This is the bottom panel of a tabletop box that turns four watches. It ties the four walls together and carries everything inside.

Datum: x from the centre line, y back from the case's front face.

- The walls are rebated to the panel's thickness. The shoulders lie at x = ±166 and y = 4 and 176. The underside is flush with the walls.
- A circuit board stands on 5 mm spacers, with holes at x = ±27.5, y = 112.5 and 143.5. Its 2.9 × 13 screws pass through 6.6 mm of board and spacer.
- Two wooden supports stand at x = ±143. Countersunk 3 × 25 screws with 6 mm heads enter them from below at y = 60 and 120, and need at least 15 mm of grip.
- The loaded box weighs 4.3 kg and rests on four feet near the corners. Keep the panel light.
- Dry rooms; 20,000 a year.

The panel must close the box, hold screws from above and pass screws from below. I saw it from 9 mm MDF, 332 × 172 mm, to fill the rebates. It is glued in and lacquered with the box.

The thickness comes from the screws. The board's screws enter 13 − 6.6 = 6.4 mm, so their 2 mm pilot holes are 7 mm deep and leave 2 mm of board below. None of these four breaks through the underside. The support screws pass through 9 mm and keep 16 mm of their length for the supports. A thicker panel would add mass and shorten that grip.

The four support holes are 3.4 mm, drilled right through and countersunk to 6 mm from below, so the heads lie flush and the box stands on its feet alone.

CAD program (CadQuery, mm):

```python
"""Floor."""

import cadquery as cq

W = 340
D = 180
WALL = 9
ROUND = 4  # radius of the outer edges, and the lip that each rebate leaves
SPAN = W - 2 * ROUND  # length of the panels between the sides
PILOT = 2
FLOOR_PILOT_DEEP = 7
SCREW_CLEAR = 3.4
BOARD_Y = 128
BOARD_HOLES = [(x, y) for x in (-27.5, 27.5) for y in (-15.5, 15.5)]
SUPPORT_X = 143
SUPPORT_Y = 90
SUPPORT_SCREWS = (-30, 30)
COUNTERSINK = 6
DECK_SCREWS = [(x, y) for x in (-SUPPORT_X, SUPPORT_X) for y in SUPPORT_SCREWS]

result = (
    cq.Workplane("XY", origin=(0, ROUND, -WALL))
    .box(SPAN, D - 2 * ROUND, WALL, centered=(True, False, False))
    .faces(">Z")
    .workplane(origin=(0, BOARD_Y, 0))
    .pushPoints(BOARD_HOLES)
    .hole(PILOT, FLOOR_PILOT_DEEP)
    .faces("<Z")
    .workplane(origin=(0, SUPPORT_Y, -WALL))
    .pushPoints(DECK_SCREWS)
    .cskHole(SCREW_CLEAR, COUNTERSINK, 90)
)
```
